At the end of our lifter's outer arm, a vertical swivel carries the gripper. We need the plate that ties its housing to the arm.

From the wrist axis: the arm's tube, 60 mm wide, comes from the elbow and stops 100 mm short. Its underside rests on your plate. The housing's body, 100 mm across, rises through the plate, and its 150 mm collar bears from below, with six M10 threads on a 128 mm circle, the first 30° off the arm. A stop block, 20 × 70 mm, goes on the underside 87 mm from the axis, toward the elbow.

The gripper and glass hang with 1.0 kN, and add 0.12 kNm for being off centre. The operator may push with 300 N, 1.19 m below. The arm is too long for our mill. Forty a year.

Bending where the tube stops sets the thickness. There the hanging load gives 0.10 kNm, the off-centre glass 0.12 and the operator's push 0.36, together 0.58 kNm. The plate is 134 mm wide at that point. At 15 mm thick it sees 115 MPa, half the yield of S235; at 10 mm it would see 260 MPa and bend for good.

The outline is an 82 mm radius round the collar, narrowing to 80 mm wide at its far end. It laps the tube by 180 mm and leaves a ledge on both sides for welding.

It is laser cut, with a 100.4 mm hole for the housing's body and six 11 mm screw holes. The loose fits allow the plate to be finished before it is welded to the long arm, and the housing bolts on afterwards.

The part in CadQuery (millimetres):

```python
"""Wrist deck."""

from math import acos, atan2, cos, hypot, pi, sin
import cadquery as cq

CLEAR = {4: 4.5, 5: 5.5, 6: 6.6, 8: 9, 10: 11, 12: 13.5, 16: 17.5, 20: 22}
WELD_GAP = 0.4  # how much wider the cut hole is than the housing's body
SMALL = dict(outside=100, collar=150, collar_pcd=128, collar_screw=10, collar_n=6, deck_t=15)
OUTER_TUBE = (120, 60, 4, 8)
WRIST_DECK = 280


def belt(*circles):
    """The outline that a belt makes round circles (x, y, r), listed anticlockwise; r = 0 is a corner."""
    pairs = list(zip(circles, circles[1:] + circles[:1]))
    normals = [atan2(b[1] - a[1], b[0] - a[0]) - acos((a[2] - b[2]) / hypot(b[0] - a[0], b[1] - a[1])) for a, b in pairs]
    rim = lambda c, t: (c[0] + c[2] * cos(t), c[1] + c[2] * sin(t))
    outline = cq.Workplane("XY").moveTo(*rim(circles[0], normals[-1]))
    for k, (a, b) in enumerate(pairs):
        wrap = (normals[k] - normals[k - 1]) % (2 * pi)
        if a[2]:
            outline = outline.threePointArc(rim(a, normals[k - 1] + wrap / 2), rim(a, normals[k]))
        outline = outline.lineTo(*rim(b, normals[k]))
    return outline.close()


side = OUTER_TUBE[1] / 2
result = (
    belt((10 - WRIST_DECK, -side, 10), (0, 0, SMALL["collar"] / 2 + 7), (10 - WRIST_DECK, side, 10))
    .extrude(SMALL["deck_t"])
    .faces(">Z")
    .workplane(origin=(0, 0, 0))
    .hole(SMALL["outside"] + WELD_GAP)
    .faces(">Z")
    .workplane(origin=(0, 0, 0))
    .polarArray(SMALL["collar_pcd"] / 2, 180 / SMALL["collar_n"], 360, SMALL["collar_n"])
    .hole(CLEAR[SMALL["collar_screw"]])
)
```
